The outer ends of two gear shafts in a chain hoist need a support that bridges the gears. Positions are (across, up) from the main axis, and heights are from the frame plate it stands on.

Two pressed-in bushes, 14 mm outside, sit at (±46.5, 0) with the backs of their flanges 40.9 mm up. Allow 2.5 kN on each, in opposite directions, and 3.8 kN at proof. Three stays at (±46, 60) and (0, −60) have ground 14.47 mm pilots that stand 4 mm proud of the plate, with nuts above.

Keep clear of:

- a 74.4 mm gear on the main axis, up to 28.1 mm high
- two 82.2 mm gears round the bush centres, 29.5 to 39.5 mm high
- a 17.75 mm trunnion at (0, 64), 2 mm high
- the cover, which leaves a channel 85 mm wide, lying across, and 48.5 mm high

The inside is greased. Annual quantity is 8,000.

The legs have to pass between the middle gear and the cover, where there is only (85 − 74.4) / 2 = 5.3 mm on each side. Sheet 4 mm thick fits. With the legs 76 mm apart inside, it clears the gear by 0.8 mm and the cover by 0.5 mm.

A folded bridge suits this, and the volume pays for a progressive die. The legs narrow from 60 mm at the feet to 50 mm at the top, so they pass between the two outer gears. Arms 30 mm wide reach out to the bushes and leave 8 mm of steel beside each hole. Pressure there is 3.8 kN / (14 × 4 mm) = 68 MPa at proof.

The upper foot has an ear round each stay and a 19 mm notch for the trunnion. Bends have a 6 mm inside radius.

Folding moves holes, so all five are drilled afterwards. They are ground in one set-up once the C45 has been tempered to 32 HRC. The stays' pilots then line up the bushes with the plate.

CAD program (CadQuery, mm):

```python
"""Gear bracket."""

import cadquery as cq

STAYS = [(-46, 60), (46, 60), (0, -60)]
STAY_HOLE = 14.5
PLATE_IN = 22
PLATE_T = 6
PLATE_OUT = PLATE_IN + PLATE_T
DRIVE_PINION, DISC_GEAR = (1.5, 8, 0.6, 16.2), (1.5, 54, -0.6, 82.2)
CENTRES = DISC_GEAR[0] * (DISC_GEAR[1] + DRIVE_PINION[1]) / 2
PINIONS = [(-CENTRES, 0), (CENTRES, 0)]
JOURNAL_END = 32
LOAD_GEAR_W = 24
SHEAVE_END = JOURNAL_END + LOAD_GEAR_W
DISC_AT = SHEAVE_END + 1.5
DISC_T = 10
BUSH_OD = 14
BRACKET_T, BRACKET_R, BRACKET_W, BRACKET_SPAN, BRACKET_ARM = 4, 6, 50, 76, 30
FEET_W, FEET_L, FEET_R = 60, 143, 11.5  # the legs pass between the disc gears
BRACKET_RISE = DISC_AT + DISC_T + 1.4 - PLATE_OUT
BODY_D = 184
OVAL_H = 55
TOP_PIN_AT = 64
TOP_PIN_D = 18


def bracket_top():
    plane = cq.Workplane("XY", origin=(0, 0, BRACKET_RISE))
    arms = plane.slot2D(2 * CENTRES + BRACKET_ARM, BRACKET_ARM).extrude(BRACKET_T)
    return (
        plane.rect(BRACKET_W, BRACKET_SPAN - 2 * BRACKET_R)
        .extrude(BRACKET_T)
        .union(arms)
        .edges("|Z")
        .filter(lambda e: abs(e.Center().x) < CENTRES - 1 and abs(e.Center().y) < BRACKET_ARM / 2 + 1)
        .fillet(14)
        .cut(plane.pushPoints(PINIONS).circle(BUSH_OD / 2).extrude(BRACKET_T))
    )


def bracket_feet():
    """The bracket seen from above; the upper foot has an ear round each stay and a notch for the trunnion."""
    ears = (
        cq.Workplane("XY", origin=(0, FEET_L / 2 - FEET_R, 0))
        .slot2D(2 * STAYS[1][0] + 2 * FEET_R, 2 * FEET_R)
        .extrude(OVAL_H)
    )
    notch = (
        cq.Workplane("XY", origin=(0, FEET_L / 2, 0))
        .slot2D(FEET_L - 2 * TOP_PIN_AT + TOP_PIN_D + 1, TOP_PIN_D + 1, 90)
        .extrude(OVAL_H)
    )
    return (
        cq.Workplane("XY")
        .rect(FEET_W, FEET_L)
        .extrude(OVAL_H)
        .edges("|Z and <Y")
        .fillet(FEET_R)
        .union(ears)
        .edges("|Z")
        .filter(lambda e: abs(e.Center().x) < FEET_W / 2 + 1 and 0 < e.Center().y < FEET_L / 2 - 1.5 * FEET_R)
        .fillet(1)
        .cut(notch)
    )


leg, low, high = (BRACKET_SPAN + BRACKET_T) / 2, BRACKET_T / 2, BRACKET_RISE + BRACKET_T / 2
flank = [(BODY_D / 2, 0), (FEET_W / 2, BRACKET_T + BRACKET_R), (BRACKET_W / 2, BRACKET_RISE - BRACKET_R), (BRACKET_W / 2, OVAL_H)]
side = [
    (leg - low, BRACKET_RISE),
    (leg - low, 0),
    (FEET_L / 2, 0),
    (FEET_L / 2, BRACKET_T),
    (leg + low, BRACKET_T),
    (leg + low, BRACKET_RISE + BRACKET_T),
]

# bent strip: inside of the bends first, then the outside
strip = (
    cq.Workplane("YZ")
    .polyline(side + [(-y, z) for y, z in side[::-1]])
    .close()
    .extrude(BODY_D / 2, both=True)
    .edges("|X")
    .filter(lambda e: abs(e.Center().y) < leg + BRACKET_T and low < e.Center().z < high)
    .fillet(BRACKET_R)
    .edges("|X")
    .filter(lambda e: abs(e.Center().y) < leg + BRACKET_T and not low < e.Center().z < high)
    .fillet(BRACKET_R + BRACKET_T)
)

outline = (
    cq.Workplane("XZ")
    .polyline(flank + [(-x, z) for x, z in flank[::-1]])
    .close()
    .extrude(FEET_L, both=True)
)

result = (
    strip.intersect(outline)
    .intersect(bracket_feet())
    .union(bracket_top())
    .cut(cq.Workplane("XY").pushPoints(STAYS).circle(STAY_HOLE / 2).extrude(OVAL_H))
)
```
